- Lower half of a 25 g toy quadcopter's body. It ties motors, battery and circuit board together.
- Heights are from the floor, plan sizes from the middle of the motor square.
- Motors: four, 6.0 x 12 mm, upright on a 38 mm square, bottoms at 6.7. Leads leave below and rise inboard. Lift 0.09 N each.
- Upper shell: meets it at 11.7. At each outer corner a tab, 5.6 radius about the motor axis and 1.2 high, needs a catch.
- Circuit board: underside at 12.5. Screws, 1.4 mm with 2.7 mm heads, come from below, 17 out on the diagonals. Two 1.3 mm pilot holes locate it: one 1.2 left and 8.0 ahead, one 4.8 left and 8.6 behind.
- Power socket, on the board: 5.4 wide, 3.0 high, its middle 2.5 to the right and at 12.6. It looks out at the tail, its mouth 13.1 behind.
- Battery tray: enters from the tail, 20.5 wide, underside at 2.4. Sprung barbs reach 11.0 each side, backs 5.05 behind the middle. Cell top at 9.2, swelling 0.6.
- Camera: 5.6 mm square, axis at 11.7, back 10.1 ahead.
- Rubber feet: 1.85 mm bores, 3.2 deep, tops at 4.8.
- 100,000 a year; tools with one side slide at most.

Everything but the battery can enter from above or below, so the one slide goes to the battery bay, from the tail. The frame is injection moulded in ABS with walls of about 0.95 mm.

Each motor stands on a 0.4 mm ledge, between three ribs on a 5.9 mm circle that its 6.0 mm can crushes. A hollow fairing inboard of each cup takes the leads.

The catches are loops of 5.3 mm inner radius, which hold each tab by about 0.3 mm. Their windows open downward, so they need no slide. The bowl wall is notched behind their legs, which can then spring from the deck up.

A roof with its underside at 9.8 leaves the cell its 0.6 mm and keeps it off the board. Posts at the screws carry the board at 12.5. Slits in the bay's sides take the barbs. Pegs of 2.1 mm stretch the feet's bores by 14 %.

CAD program (FreeCAD, mm):

```python
"""Lower frame."""

import math
import FreeCAD as App
import Part
from FreeCAD import Vector

PITCH = 38  # side of the motor square
ARM = PITCH / math.sqrt(2)  # centre to motor axis
ARMS = (225, 315, 45, 135)  # front right, front left, rear left, rear right
SEAM = 11.7  # where shell and frame meet; the lens looks out at this height
WAIST = 11.6  # centre to flank, at the seam
ARM_HALF = 3.6  # half an arm's width, at the seam
POD_R = 5.05  # motor pod, at the seam
POD_BLEND = 0.6  # where an arm runs into its pod
DRAFT = 1.5
POD_ROOF = 18.9  # inside, over the motor can
TAB_H = 1.2
HOOD_W, HOOD_H, HOOD_Y = 7.4, 3.8, -12.3  # camera hood: width, height each side of the seam, front face
BARREL_D, BARREL_Y, LENS_HOLE = 6.2, -14.6, 3.9
FRAME_WALL = 0.95
BELLY, BELLY_EDGE = 7.3, 1  # underside of the arms, and its edge radius
BOWL_R, CUP_R, CUP_BOTTOM = 4.7, 3.9, 4.8
FAIRING_W, FAIRING_REACH = 3.6, 6.2  # cover of the motor leads, inboard of each cup
LOOP_R, LOOP_IN, LOOP_TOP, LOOP_ROOT = 6.3, 5.3, 14.7, 7.4  # latch loop; thick enough for the melt, and with legs long enough to spring
LOOP_ANGLE, WINDOW_ANGLE = 80, 52
LOOP_MOUTH = 5.85  # the lead-in for the tab opens to this radius
BAR_BOTTOM = SEAM + TAB_H + 0.2
DECK = BELLY + FRAME_WALL  # floor inside the arms
LEG_IN, LEG_OUT = 4.85, 5.8  # a loop's legs, where they leave the bowl
BOX_BOTTOM, BOX_SIDE, BOX_FRONT = 1.2, 11.4, -11  # battery box, outside
BOX_WALL, BOX_FLOOR = 1, 1.2
BOX_SIDE_HALF, BOX_FRONT_HALF = 8.2, 9.4  # half lengths of its side and front walls
STRAP_X, CATCH_SLIT, FRONT_SLIT = 12.1, (3.6, 5.2), (3, 4.2)
BAY_FLOOR, BAY_FRONT, BAY_LEDGE = BOX_BOTTOM + BOX_FLOOR, BOX_FRONT + FRAME_WALL, BELLY - 0.1
BAY_SIDE, BAY_HALF = BOX_SIDE - BOX_WALL - 0.1, 8.95  # half widths of the bay, for the tray and above the ledge for the cell
BAY_DRAFT, BAY_LEAD_IN = 0.52, 0.55  # it opens toward the tail, and its mouth is chamfered
BAY_WINDOW_HALF = 4.6  # air windows beside the roof
PEG_D, PEG_L, PEG_ROOT = 2.1, 3, 0.3  # carries a foot
SCREW_AT = 17
SCREW_SEAT = 11.2
SCREW_CLEAR = 1.6
SCREW_WELL = 2.9
MOTOR_D = 6
MOTOR_L = 12
MOTOR_TOP = POD_ROOF - 0.2
MOTOR_BOTTOM = MOTOR_TOP - MOTOR_L
MOTOR_SEAT, MOTOR_GRIP = 5.98, 5.9  # the cup, and the circle of its three crush ribs
CELL_T = 6
CELL_TAPE, CELL_SWELL = 0.1, 0.6
TRAY_WALL = 0.7
CELL_Z = BAY_FLOOR + TRAY_WALL
BAY_TOP = CELL_Z + CELL_TAPE + CELL_T + CELL_SWELL
ROOF_TOP = BAY_TOP + 1.2  # the bay's roof parts the cell from the flight board
SOCKET_AT = (-2.5, 13.1, 12.6)
SOCKET_SIZE, SOCKET_PLAY = (5.4, 5, 3), 0.1
BOARD_T = 1
BOARD_Z = ROOF_TOP + 1.5  # room for the parts on its underside
BOARD_TOP = BOARD_Z + BOARD_T
PILOTS = [(1.2, -8), (4.8, 8.6)]
PILOT_D = 1.2
CAMERA_BASE, CAMERA_BACK, CAMERA_BASE_T = 5.6, -10.1, 1.25
CAMERA_BARREL = 4.4
CAMERA_BARREL_L = 3.5

ORIGIN, X_AXIS, Z_AXIS = Vector(0, 0, 0), Vector(1, 0, 0), Vector(0, 0, 1)


def around(part, radius, count=4, start=45):
    """Copies of a part on a circle about z, each with its +x outboard."""
    moved = part.translated(Vector(radius, 0, 0))
    return [moved.rotated(ORIGIN, Z_AXIS, start + i * 360 / count) for i in range(count)]


def polygon(points):
    """A closed wire through the points."""
    return Part.makePolygon(points + [points[0]])


def slot(center, end, width, z):
    """Outline of a slot along x, from its middle and the centre of one of its ends."""
    half, r = abs(end - center), width / 2
    x0, x1 = center - half, center + half
    return Part.Wire([
        Part.LineSegment(Vector(x0, -r, z), Vector(x1, -r, z)).toShape(),
        Part.Arc(Vector(x1, -r, z), Vector(x1 + r, 0, z), Vector(x1, r, z)).toShape(),
        Part.LineSegment(Vector(x1, r, z), Vector(x0, r, z)).toShape(),
        Part.Arc(Vector(x0, r, z), Vector(x0 - r, 0, z), Vector(x0, -r, z)).toShape(),
    ])


def blend_radius(waist, half):
    """Radius of the arc that joins two arms and passes through the waist."""
    return (waist - half * math.sqrt(2)) / (math.sqrt(2) - 1)


def star(inset=0.0, reach=ARM, z=0.0):
    """Plan of the body at the seam: two crossed arms and four blends."""
    half, blend = ARM_HALF - inset, blend_radius(WAIST, ARM_HALF) + inset

    def at(angle, along, across):
        a = math.radians(angle)
        return Vector(along * math.cos(a) - across * math.sin(a), along * math.sin(a) + across * math.cos(a), z)

    edges = []
    for angle in ARMS:
        points = [at(angle, half + blend, -half), at(angle, reach, -half), at(angle, reach, half), at(angle, half + blend, half)]
        for a, b in zip(points, points[1:]):
            edges.append(Part.LineSegment(a, b).toShape())
        middle = at(angle + 45, half * math.sqrt(2) + blend * (math.sqrt(2) - 1), 0)
        edges.append(Part.Arc(points[-1], middle, at(angle + 90, half + blend, -half)).toShape())
    return Part.Wire(edges)


def drafted_star(inset, bottom, edge):
    """The body from the seam down, narrower toward its bottom, which has rounded edges."""
    narrow = (SEAM - bottom) * math.tan(math.radians(DRAFT))
    body = Part.makeLoft([star(inset, ARM, SEAM), star(inset + narrow, ARM - narrow, bottom)], True, True)
    return body.makeFillet(edge, min(body.Faces, key=lambda f: f.CenterOfMass.z).Edges)


def revolved(points, angle=360):
    """A solid turned about z from (radius, height) corners; a third number rounds that corner."""
    places = [Vector(p[0], 0, p[1]) for p in points]
    corners = []
    for i, (corner, point) in enumerate(zip(places, points)):
        if len(point) > 2:
            radius = point[2]
            before = (places[i - 1] - corner).normalize()
            after = (places[(i + 1) % len(places)] - corner).normalize()
            half = before.getAngle(after) / 2
            length = radius / math.tan(half)
            middle = corner + (before + after).normalize() * (radius / math.sin(half) - radius)
            corners.append((corner + before * length, middle, corner + after * length))
        else:
            corners.append((corner, None, corner))
    edges = []
    for (start, middle, end), following in zip(corners, corners[1:] + corners[:1]):
        if middle is not None:
            edges.append(Part.Arc(start, middle, end).toShape())
        edges.append(Part.LineSegment(end, following[0]).toShape())
    solid = Part.Face(Part.Wire(edges)).revolve(ORIGIN, Z_AXIS, angle)
    return solid.rotated(ORIGIN, Z_AXIS, -angle / 2)


def drafted(x0, x1, y0, y1, z0, z1, draft=DRAFT):
    """A block that has its full size at z0 and narrows toward z1."""
    x0, x1 = sorted((x0, x1))
    y0, y1 = sorted((y0, y1))
    sections = []
    for z, d in ((z0, 0), (z1, abs(z1 - z0) * math.tan(math.radians(draft)))):
        sections.append(polygon([Vector(x0 + d, y0 + d, z), Vector(x1 - d, y0 + d, z), Vector(x1 - d, y1 - d, z), Vector(x0 + d, y1 - d, z)]))
    return Part.makeLoft(sections, True, True)


def pod_creases(part, z0, z1):
    """The edges, between two heights, along which the arms run into their pods."""
    def crease(edge):
        middle = edge.CenterOfMass
        along, across = (abs(middle.x) + abs(middle.y)) / math.sqrt(2), abs(abs(middle.x) - abs(middle.y)) / math.sqrt(2)
        return z0 < middle.z < z1 and ARM - POD_R < along < ARM - 2 and across > ARM_HALF / 2 and abs(edge.Vertexes[0].Z - edge.Vertexes[-1].Z) > 2
    return [e for e in part.Edges if crease(e)]


def nose(side):
    """Camera hood and lens barrel, above (1) or below (-1) the seam."""
    hood = drafted(-HOOD_W / 2, HOOD_W / 2, HOOD_Y, CAMERA_BACK + 0.6 * (side > 0), SEAM, SEAM + side * HOOD_H)
    hood = hood.makeFillet(0.3, [e for e in hood.Edges if abs(e.CenterOfMass.z - SEAM) > 0.1 and e.CenterOfMass.y < CAMERA_BACK - 0.3])
    barrel = revolved([(0, 0), (BARREL_D / 2 + 0.1, 0), (BARREL_D / 2, HOOD_Y - BARREL_Y + 0.4, 0.2), (LENS_HOLE / 2, HOOD_Y - BARREL_Y + 0.5), (0, HOOD_Y - BARREL_Y + 0.5)])
    barrel = barrel.rotated(ORIGIN, X_AXIS, 90).translated(Vector(0, HOOD_Y + 0.5, SEAM))
    half_space = Part.makeBox(20, 20, 10, Vector(-10, -20, SEAM if side > 0 else SEAM - 10))
    return hood.fuse(barrel.common(half_space)).removeSplitter()


def camera_room():
    """Pocket for the camera head, half in the shell and half in the frame."""
    half, bore = CAMERA_BASE / 2 + 0.1, CAMERA_BARREL / 2 + 0.05
    steps = [(0, 1), (bore, 1), (bore, CAMERA_BARREL_L + 0.1), (LENS_HOLE / 2, CAMERA_BARREL_L + 0.15), (LENS_HOLE / 2, 5), (0, 5)]
    room = revolved(steps).rotated(ORIGIN, X_AXIS, 90).translated(Vector(0, CAMERA_BACK, SEAM))
    for side in (1, -1):
        room = room.fuse(drafted(-half, half, CAMERA_BACK - CAMERA_BASE_T - 0.1, CAMERA_BACK + 1.5, SEAM, SEAM + side * (half - 0.05), 1))
        room = room.fuse(drafted(-half - 0.35, half + 0.35, CAMERA_BACK - CAMERA_BASE_T - 0.45, CAMERA_BACK + 1.5, SEAM, SEAM + side * 0.7, 30))  # lead-in
    return room.removeSplitter()


def socket_room(side):
    """Notch for the power socket, above (1) or below (-1) the seam."""
    x, y, z = SOCKET_AT
    half = SOCKET_SIZE[0] / 2 + SOCKET_PLAY + 0.1
    return drafted(x - half, x + half, WAIST - 2.5, y + 1, SEAM, z + side * (SOCKET_SIZE[2] / 2 + SOCKET_PLAY), 2)


def wedge(*levels):
    """A sector about +x whose opening changes with height, for draft; levels are (height, angle)."""
    reach = LOOP_R + 1
    sections = []
    for z, angle in levels:
        half = reach * math.tan(math.radians(angle / 2))
        sections.append(polygon([Vector(0, 0, z), Vector(reach, -half, z), Vector(reach, half, z)]))
    return Part.makeLoft(sections, True, True)


def latch_window():
    """Opening in a latch loop, under its bar."""
    return wedge((BELLY, WINDOW_ANGLE + 3), (BAR_BOTTOM, WINDOW_ANGLE))


def leg_reliefs():
    """Notches in a bowl's wall behind the legs of its loop, which leave them free to spring from the deck up."""
    notches = revolved([(MOTOR_D / 2 + 0.4, DECK + 0.05), (LEG_IN, DECK + 0.05, 0.3), (LOOP_IN - 0.03, SEAM), (MOTOR_D / 2 + 0.4, SEAM)], 130)
    notches = notches.common(wedge((BELLY, LOOP_ANGLE + 1), (SEAM + 1, LOOP_ANGLE + 5)))
    return notches.cut(wedge((BELLY, WINDOW_ANGLE - 1), (SEAM + 1, WINDOW_ANGLE - 5)))


def bowl():
    """Lower half of a pod, with +x outboard: latch loop, motor cup, lead fairing and the peg for a foot."""
    lead_in = [(LOOP_MOUTH, LOOP_TOP), (LOOP_IN + 0.02, LOOP_TOP - 0.9)]
    loop = revolved([(BOWL_R - 0.6, LOOP_ROOT), (LEG_OUT - 0.6, LOOP_ROOT), (LEG_OUT, DECK), (LOOP_R, SEAM), (LOOP_R - 0.04, LOOP_TOP, 0.15), *lead_in, (LOOP_IN - 0.03, SEAM), (BOWL_R - 0.6, SEAM)], 130)
    loop = loop.common(wedge((BELLY, LOOP_ANGLE - 3), (SEAM, LOOP_ANGLE), (LOOP_TOP + 0.5, LOOP_ANGLE - 2)))
    loop = loop.cut(latch_window())
    peg = [(PEG_D / 2, CUP_BOTTOM, PEG_ROOT), (PEG_D / 2 - 0.02, CUP_BOTTOM - PEG_L + 0.3), (PEG_D / 2 - 0.3, CUP_BOTTOM - PEG_L), (0, CUP_BOTTOM - PEG_L)]
    cup = revolved([(0, SEAM), (POD_R, SEAM), (BOWL_R, BELLY - 0.1, 0.7), (CUP_R, BELLY - 0.1), (CUP_R - 0.1, CUP_BOTTOM, 0.6), *peg])
    fairing = Part.makeLoft([
        slot(-FAIRING_REACH / 2, -FAIRING_REACH + FAIRING_W / 2, FAIRING_W + 0.2, BELLY + 0.3),
        slot(-2.2, -2.7, FAIRING_W - 0.2, CUP_BOTTOM + 0.1),
    ], True, True)
    return loop.fuse(cup).fuse(fairing).removeSplitter()


def bowl_room():
    """Inside of a bowl: the can is pressed between three ribs into the cup, onto a ledge; its leads pass inboard."""
    seat, floor = MOTOR_SEAT / 2, CUP_BOTTOM + FRAME_WALL
    room = revolved([(0, SEAM), (POD_R - FRAME_WALL, SEAM), (BOWL_R - FRAME_WALL, DECK), (seat + 0.2, DECK), (seat, DECK - 0.2), (seat, MOTOR_BOTTOM), (seat - 0.4, MOTOR_BOTTOM), (seat - 0.45, floor), (0, floor)])
    leads = Part.makeLoft([
        slot(-FAIRING_REACH / 2, -FAIRING_REACH + FAIRING_W / 2 - 0.3, FAIRING_W - 2 * FRAME_WALL + 0.3, DECK + 0.1),
        slot(-2.2, -3, FAIRING_W - 2 * FRAME_WALL, floor),
    ], True, True)
    return room.fuse(leads).removeSplitter()


def motor_rib():
    """One of the ribs that grip a can, with a lead-in."""
    seat, top = MOTOR_GRIP / 2, SEAM - 0.5
    return revolved([(seat, DECK - 0.4), (BOWL_R - 0.5, DECK - 0.4), (POD_R - 0.5, top), (seat + 0.4, top), (seat + 0.03, top - 0.6)], 20)


def bay():
    """Battery bay, open to the tail: the belly holds the tray down, and the cell has room to swell under the roof."""
    sections = []
    for y, flare in ((BAY_FRONT, 0), (BOX_SIDE_HALF - 0.9, 0), (BOX_SIDE_HALF + 0.05, BAY_LEAD_IN), (PITCH / 2 + 4, BAY_LEAD_IN)):
        grow = (y - BAY_FRONT) * math.tan(math.radians(BAY_DRAFT))
        side = BAY_SIDE + grow + flare
        half = [(side, BAY_FLOOR - grow - flare), (side, BAY_LEDGE + grow), (BAY_HALF + grow, BAY_LEDGE + grow), (BAY_HALF + grow - 0.1, BAY_TOP + grow)]
        sections.append(polygon([Vector(x, y, z) for x, z in half] + [Vector(-x, y, z) for x, z in half[::-1]]))
    return Part.makeLoft(sections, True, True)


def bay_roof():
    """Roof between cell and flight board, on four short walls; its front edge backs the camera head, and it carries the board's pilots."""
    wall, rear = BAY_HALF + FRAME_WALL + 0.2, PITCH / 2
    roof = drafted(-BAY_HALF + 0.2, BAY_HALF - 0.2, BAY_FRONT, rear, BAY_TOP - 0.2, ROOF_TOP)
    for side in (1, -1):
        for y0, y1 in ((-SCREW_AT / math.sqrt(2), -BAY_WINDOW_HALF), (BAY_WINDOW_HALF, rear)):
            roof = roof.fuse(drafted(side * (BAY_HALF - 0.4), side * wall, y0, y1, DECK - 0.2, ROOF_TOP))
    roof = roof.common(Part.Face(star(FRAME_WALL / 2)).extrude(Vector(0, 0, SEAM)))
    height = BOARD_TOP + 0.3 - ROOF_TOP
    pilot = revolved([(0, 0), (PILOT_D / 2 + 0.04, 0), (PILOT_D / 2, height - 0.4), (PILOT_D / 2 - 0.3, height), (0, height)])
    return roof.fuse([pilot.translated(Vector(x, y, ROOF_TOP)) for x, y in PILOTS]).removeSplitter()


def box_slits():
    """Slits in the battery box: the tray's barbs click into the two at the sides."""
    top, bottom = BELLY - 0.3, BOX_BOTTOM - 1
    slits = [drafted(s * (BOX_SIDE - 1.4), s * (STRAP_X + 1), CATCH_SLIT[0] - 0.1, CATCH_SLIT[1] + 0.1, bottom, top, 1) for s in (1, -1)]
    return slits + [drafted(s * (FRONT_SLIT[0] - 0.1), s * (FRONT_SLIT[1] + 0.1), BOX_FRONT - 1, BOX_FRONT + 1.4, bottom, top, 1) for s in (1, -1)]


def box_windows():
    """Cooling slots in the floor of the battery box."""
    bottom, height = BOX_BOTTOM - 1, BOX_FLOOR + 1.2
    narrow = height * math.tan(math.radians(3))
    window = Part.makeLoft([slot(0, (11 - 4) / 2, 4, bottom), slot(0, (11 - 4) / 2, 4 - 2 * narrow, bottom + height)], True, True)
    window = window.rotated(ORIGIN, Z_AXIS, 90)
    return [window.translated(Vector(x, 0, 0)) for x in (-5, 5)]


def screw_well():
    """Well for a screw's head, with the hole for its shank."""
    return revolved([(0, BELLY - 0.5), (SCREW_WELL / 2 + 0.06, BELLY - 0.5), (SCREW_WELL / 2, SCREW_SEAT), (SCREW_CLEAR / 2, SCREW_SEAT), (SCREW_CLEAR / 2, BOARD_Z), (0, BOARD_Z)])


def frame_room():
    """All that is hollow in the frame, seen from above."""
    room = drafted_star(FRAME_WALL, DECK, 0.3)
    room = room.fuse(around(bowl_room(), ARM))
    room = room.fuse(around(leg_reliefs(), ARM))
    return room.fuse([camera_room(), socket_room(-1)]).removeSplitter()


frame = drafted_star(0, BELLY, BELLY_EDGE)
frame = frame.fuse(around(bowl(), ARM)).removeSplitter()
frame = frame.makeFillet(POD_BLEND, pod_creases(frame, DECK, SEAM))
frame = frame.fuse(nose(-1))
top = DECK + 0.4
frame = frame.fuse(drafted(-BOX_SIDE - 0.08, BOX_SIDE + 0.08, -BOX_SIDE_HALF, BOX_SIDE_HALF, top, BOX_BOTTOM, 0.7))
frame = frame.fuse(drafted(-STRAP_X - 0.08, STRAP_X + 0.08, CATCH_SLIT[1] - 0.3, BOX_SIDE_HALF, top, BOX_BOTTOM, 0.7))
frame = frame.fuse(drafted(-BOX_FRONT_HALF, BOX_FRONT_HALF, BOX_FRONT - 0.08, 0, top, BOX_BOTTOM, 0.7)).removeSplitter()
frame = frame.cut(frame_room())
frame = frame.fuse(bay_roof())
frame = frame.fuse([placed for rib in around(motor_rib(), 0, 3, 0) for placed in around(rib, ARM)])
# bulkheads that carry the board
bulkhead = revolved([(0, BELLY + 0.4), (SCREW_WELL / 2 + FRAME_WALL + 0.08, BELLY + 0.4), (SCREW_WELL / 2 + FRAME_WALL, BOARD_Z - 0.3), (SCREW_WELL / 2 + FRAME_WALL - 0.3, BOARD_Z), (0, BOARD_Z)])
frame = frame.fuse(around(bulkhead, SCREW_AT))
frame = frame.fuse(around(drafted(-0.6, 0.6, -ARM_HALF + 0.5, ARM_HALF - 0.5, BELLY + 0.6, ROOF_TOP), SCREW_AT))
frame = frame.cut(around(screw_well(), SCREW_AT))
frame = frame.cut([bay(), *box_slits(), *box_windows()])

result = frame.removeSplitter()
Part.show(result)
```
